Two force sensors sit back to back on the tail of a walking robot, one for each rear leg. They need a hood against falling dust and knocks; one robot is built a year.

Datum: the leg axis on the robot's centre plane, with x to the side, y to the rear, z up.

- The sensors are 58 mm across and reach x = ±20.
- From x = ±21 outwards come the leg brackets: 69 mm across, 72 high, with a rail 30 high that runs forward to y = -40.5. They must stay clear by at least 1 mm.
- The tail beam is 8 mm wide in the screws' area. Its top lies at z = 34, with M3 threads at y = -30 and -14; it ends at y = 32.
- The body's cover ends at y = -46. Cables come from it along both sides of the beam, up to z = 46.
- The hood must lift off upwards with the legs in place.

For a single hood with slanted faces and large cut-outs, a mould makes no sense. It is laser-sintered in PA12, then sanded and painted.

The shell is 3 mm thick and 54 mm wide, so its sides reach past the sensors and over the roots of the brackets. Each side has an opening that follows the bracket with 2 mm above its rib, and widens forward for the rail. The openings run out at the bottom and the floor is cut away, so the hood drops on from above.

It starts 0.5 mm behind the body's cover. A gap 40 mm wide in its front wall lets beam and cables in.

Two bosses, 10 mm across, stand on the beam's top edge. Their screw seats are sunk until 4 mm of plastic remains, so short M3 x 10 screws reach the beam and their heads lie deep in the hood.

The part in CadQuery (millimetres):

```python
"""Tail cover. Hood over the rear force sensors, in the robot's coordinates: the leg axis lies at y = 264, z = 276"""

import cadquery as cq

HIPS = {"rear": (171, 264, 276)}  # x, y, z of the left leg's hip; the leg axis runs through its hip along x
SKIN = 3
TAIL_SIDE = [(310, 250), (310, 300), (285, 326), (218.5, 330), (218.5, 250)]  # y, z
TAIL_SECTION = [(27, 250), (27, 322), (20, 330), (-20, 330), (-27, 322), (-27, 250)]  # x, z
TAIL_PLAN = [(27, 218.5), (27, 300), (18, 310), (-18, 310), (-27, 300), (-27, 218.5)]  # x, y
TAIL_COVER_SPOTS = (234, 250)


def block(x, y, z):
    """A box between these limits; x stands for plus and minus."""
    return cq.Workplane("XY").box(2 * x, y[1] - y[0], z[1] - z[0], centered=(True, False, False)).translate((0, y[0], z[0]))


def gem(wall=0):
    """The faceted body of the hull, or the room inside its wall."""

    def outline(plane, points):
        face = cq.Workplane(plane).polyline(points).close()
        return face.offset2D(-wall) if wall else face

    side = outline("YZ", TAIL_SIDE).extrude(50, both=True)
    section = outline("XZ", TAIL_SECTION).extrude(-400)
    plan = outline("XY", TAIL_PLAN).extrude(400)
    return side.intersect(section).intersect(plan)


_, y, z = HIPS["rear"]
spots = [(0, spot) for spot in TAIL_COVER_SPOTS]

pegs = cq.Workplane("XY", origin=(0, 0, 310)).pushPoints(spots).circle(5).extrude(17)

# the leg brackets stand out of its sides
bracket = (
    cq.Workplane("YZ")
    .workplane(offset=20)
    .polyline([(y + u, z + v) for u, v in ((-47, -40), (-47, 16), (-15, 38), (15, 38), (36, 16), (36, -40))])
    .close()
    .extrude(10)
)

cover = (
    gem()
    .cut(gem(SKIN))
    .union(pegs)
    .cut(block(24, (200, 299), (240, 260)))
    .cut(block(20, (200, 225), (240, 322)))
    .cut(bracket)
    .cut(bracket.mirror("YZ"))
)

result = (
    cover.copyWorkplane(cq.Workplane("XY", origin=(0, 0, 330)))
    .pushPoints(spots)
    .cboreHole(3.4, 6.4, 16, 20)
)
```
